A vehicle's lifting deck is guided by two upright columns. Each column's head is fixed to the deck frame through this part.

- Frame: 20 mm steel plate with a 22 mm hole over each column; the part is welded to its underside.
- Column: 24.7 mm diameter, M12 thread in its end, 24 mm deep, fastened from above through the frame's hole.
- Both columns must end up parallel, although welding pulls the frame.
- Each column must be able to shift by 1 mm sideways to find its bush before it is fixed.
- Below, the bush's flange is 15 mm from the frame with the deck down, and the deck can sink 4 mm further.
- Bending at the column's head: about 100 N m.
- 600 a year.

Welding will tilt whatever face I make beforehand, so the seat is a plain turned disc of S355 with enough thickness to machine afterwards. It is 42 mm in diameter and 10 mm thick. That bridges the frame's 22 mm hole with 10 mm all round for the weld, and leaves 5 mm to the bush's flange, 1 mm more than the deck can sink.

After welding, both seats are faced in one setting: a recess 30 mm in diameter and 2 mm deep. The two faces are then parallel, and so are the columns clamped against them.

The recess is wider than the column, and the screw's hole is 14 mm for M12. So the column can move 1 mm each way until it sits freely in its bush, and is tightened there. Under the screw's head 8 mm of steel remain.

CAD program (FreeCAD, mm):

```python
"""Column seat."""

import FreeCAD as App
import Part
from FreeCAD import Vector

CLEAR = {3: 3.4, 4: 4.5, 5: 5.5, 6: 6.6, 8: 9, 10: 11, 12: 14}
COLUMN_SEAT = (42, 10)
COLUMN_FACE = (30, 2)

seat = Part.makeCylinder(COLUMN_SEAT[0] / 2, COLUMN_SEAT[1])
hole = Part.makeCylinder(CLEAR[12] / 2, COLUMN_SEAT[1] + 2, Vector(0, 0, -1))
counterbore = Part.makeCylinder(COLUMN_FACE[0] / 2, COLUMN_FACE[1] + 1, Vector(0, 0, -1))
seat = seat.cut(hole.fuse(counterbore)).removeSplitter()

result = seat
Part.show(result)
```
